We need a recessed handhold for each side of a 10 kg benchtop instrument; the same piece goes left and right, 2,000 a year. It sits in a 3 mm plastic wall. Take the wall's outer face and the opening's centre as datum. The opening is 76.5 x 30.5 with 4 mm corners, chamfered 1 mm at its mouth, and a slot 93.3 x 7.8 runs through it along the long axis.

From inside, a sprung steel plate pulls the handle against the wall. Its near face rests 10 mm behind the datum and may be drawn 0.5 mm closer by two 2.9 mm tapping screws, 85.5 apart on the long axis. The plate has an opening for the handle's body, 76.8 x 30.8 with 4 mm corners, on the same centre. There is 35 mm of free depth. Fingers lift with up to 200 N, about 12 mm behind the datum. It is wiped with 70% ethanol and must be flame-retardant.

The hand needs a closed pocket, and the screws come from inside. That makes one injection moulding in flame-retardant PC-ABS, parted at the back of its flange.

The pocket is 72 x 26 and 27 deep, tapered 1 degree so that it leaves the mould. Its 2 mm walls make a body of 76 x 30, which enters the opening with 0.25 a side and bears on its edge when lifted. With 200 N in the middle of the upper wall, taken as a 24 mm span, the stress is 200 × 24 / 4 / (72 × 2² / 6) = 25 MPa if the fingers spread the load along the pocket. The fingers lift across the pocket's mouth with up to 200 N, and a sharp edge would cut into them, so the mouth is rounded to 1.5 mm.

The 3 mm flange measures 94 x 41. It covers the slot's ends by only 0.35, so the handle must sit centred. A 1 mm radius at the pocket's root lies in the opening's chamfer.

Two bosses, 85.5 apart, end 9.5 behind the wall's face. The screws pull the plate 0.5 onto them, which keeps the flange tight.

The model, in FreeCAD:

```python
"""Handle."""

import math
import FreeCAD as App
import Part
from FreeCAD import Vector

DRAFT = 0.6  # degrees a side, of the screw holes
COVE = 1  # radius at the root of a wall
HANDLE_W = 94
HANDLE_H = 41
HANDLE_T = 3
POCKET_W, POCKET_H, POCKET_DEPTH, POCKET_WALL = 72, 26, 24, 2
HANDLE_SCREWS = 85.5
HANDLE_BOSS = 9.5
TAPER = math.tan(math.radians(DRAFT))


def rounded_rectangle(w, h, r, z):
    """A wire centred on the z axis, with corners of radius r."""
    x, y = w / 2, h / 2
    up = Vector(0, 0, 1)
    return Part.Wire([
        Part.makeLine(Vector(x, r - y, z), Vector(x, y - r, z)),
        Part.makeCircle(r, Vector(x - r, y - r, z), up, 0, 90),
        Part.makeLine(Vector(x - r, y, z), Vector(r - x, y, z)),
        Part.makeCircle(r, Vector(r - x, y - r, z), up, 90, 180),
        Part.makeLine(Vector(-x, y - r, z), Vector(-x, r - y, z)),
        Part.makeCircle(r, Vector(r - x, r - y, z), up, 180, 270),
        Part.makeLine(Vector(r - x, -y, z), Vector(x - r, -y, z)),
        Part.makeCircle(r, Vector(x - r, r - y, z), up, 270, 360),
    ])


def tapered_block(w, h, r, top, depth, bottom_radius):
    """A rounded block that narrows by 1 degree a side downward, its bottom edges rounded."""
    inset = depth * math.tan(math.radians(1))
    bottom = top - depth
    block = Part.makeLoft([
        rounded_rectangle(w, h, r, top),
        rounded_rectangle(w - 2 * inset, h - 2 * inset, r - inset, bottom),
    ], True, True)
    edges = [e for e in block.Edges if abs(e.CenterOfMass.z - bottom) < 1e-4]
    return block.makeFillet(bottom_radius, edges)


def core_pin(d, depth):
    """A drafted hole of mean diameter d, from its mouth at z = 0 upward."""
    return Part.makeCone(d / 2 + depth / 2 * TAPER, d / 2 - depth / 2 * TAPER, depth)


def pocket():
    return tapered_block(POCKET_W, POCKET_H, 2, HANDLE_T, HANDLE_T + POCKET_DEPTH, 1)


plate = Part.Face(rounded_rectangle(HANDLE_W, HANDLE_H, 3, 0)).extrude(Vector(0, 0, HANDLE_T))
plate = plate.makeFillet(1.5, [e for e in plate.Edges if abs(e.CenterOfMass.z - HANDLE_T) < 1e-4])

tub_w = POCKET_W + 2 * POCKET_WALL
tub_h = POCKET_H + 2 * POCKET_WALL
tub = tapered_block(tub_w, tub_h, 4, 0, POCKET_DEPTH + POCKET_WALL, 3)
p = plate.fuse(tub).removeSplitter()

# the root of the tub, on the underside of the plate
root = [
    e for e in p.Edges
    if abs(e.CenterOfMass.z) < 1e-4
    and abs(e.CenterOfMass.x) < tub_w / 2 + 0.1
    and abs(e.CenterOfMass.y) < tub_h / 2 + 0.1
]
p = p.makeFillet(COVE, root)

bosses = []
pins = []
for x in (-HANDLE_SCREWS / 2, HANDLE_SCREWS / 2):  # bosses for the clamp
    foot = Vector(x, 0, -HANDLE_BOSS)
    bosses.append(Part.makeCone(6.8 / 2, 7.2 / 2, HANDLE_BOSS, foot))
    pins.append(core_pin(2.4, HANDLE_BOSS).translated(foot))
p = p.multiFuse(bosses).removeSplitter()
for pin in pins:
    p = p.cut(pin)
p = p.cut(pocket())

# the pocket's mouth, which the fingers lift across
mouth = [
    e for e in p.Edges
    if abs(e.CenterOfMass.z - HANDLE_T) < 1e-4
    and abs(e.CenterOfMass.x) < POCKET_W / 2 + 0.1
    and abs(e.CenterOfMass.y) < POCKET_H / 2 + 0.1
]
p = p.makeFillet(1.5, mouth)

result = p
Part.show(result)
```
